Design the ring that carries the centring coil round a floating foil disk, and that cages the disk when the power is off.

Heights are from the top of the glass plate, radii from the coil axis.
- The glass has a groove 0.15 mm deep, 3.82 mm outside and 3.30 mm inside diameter. Two bridges, 0.6 mm wide and level with the glass, cross it at 45 degrees to either side of +x. Each carries a gold track 0.2 mm wide and 0.01 mm high, which the ring must not touch.
- The coil is 0.025 mm wire, wound on 3.8 mm diameter from 0.12 to 0.64 mm up.
- The disk is 3.2 mm across. At rest it lies between 0.66 and 0.685 mm, and must stay within 0.12 mm of the ring's centre. It rises from there, and should be free of the ring early.

The turns reach about 91 °C, in a room of 25 °C, in a 12 MHz field, so the ring must insulate. We build 50 a year.

A 3.4 mm bore gives the disk 0.1 mm of room all round, inside the 0.12 mm allowed. With the coil on 3.8 mm, that leaves a wall of 0.2 mm. The rim stands at 0.70 mm: 0.015 mm above the resting disk's upper face, enough to cage it, while 0.04 mm of lift frees it.

The foot reaches the groove's floor, 0.15 mm down, and its 3.8 mm outside centres it in 3.82 mm. A 0.05 mm chamfer on the outer edge leads it in. Two notches, 1.0 mm wide, straddle the bridges with 0.2 mm to each side. They end 0.04 mm above the glass, so 0.03 mm stays over the gold for epoxy to fill.

PPSU insulates and has ample reserve at 91 °C. The notches are milled in the end of the solid rod first, while there is no thin wall to break. Foot, bore, outside and rim are then turned in one chucking, so that coil and bore share an axis.

The model, in FreeCAD:

```python
"""Outer tube. z = 0 is the top of the glass; the foot seats on the floor of the groove."""

import FreeCAD as App
import Part
from FreeCAD import Vector

tube_h = 0.7  # the outer rim above the glass
outer_tube_d = 3.8
outer_wall = 0.2
sunk = 0.15  # the outer tube's foot stands so deep in the glass
notch_w = 1.0  # where that foot spans a track
notch_h = 0.04  # above the glass; epoxy fills it
lead_in = 0.05  # on the foot's outer edge
track_angle = 45  # to either side of +x
outer_bore = outer_tube_d - 2 * outer_wall
SIDES = (-1, 1)

foot = Vector(0, 0, -sunk)
tube = Part.makeCylinder(outer_tube_d / 2, sunk + tube_h, foot)
tube = tube.cut(Part.makeCylinder(outer_bore / 2, sunk + tube_h, foot))
foot_edge = [
    e
    for e in tube.Edges
    if isinstance(e.Curve, Part.Circle)
    and abs(e.CenterOfMass.z + sunk) < 1e-4
    and e.Curve.Radius > (outer_tube_d - outer_wall) / 2
]
tube = tube.makeChamfer(lead_in, foot_edge)
# the seam lies in a notch, so that it doesn't split the lead-in
tube = tube.rotated(Vector(0, 0, 0), Vector(0, 0, 1), track_angle)

notch = Part.makeBox(outer_tube_d, notch_w, sunk + notch_h, Vector(0, -notch_w / 2, -sunk))
for side in SIDES:
    tube = tube.cut(notch.rotated(Vector(0, 0, 0), Vector(0, 0, 1), side * track_angle))

result = tube
Part.show(result)
```
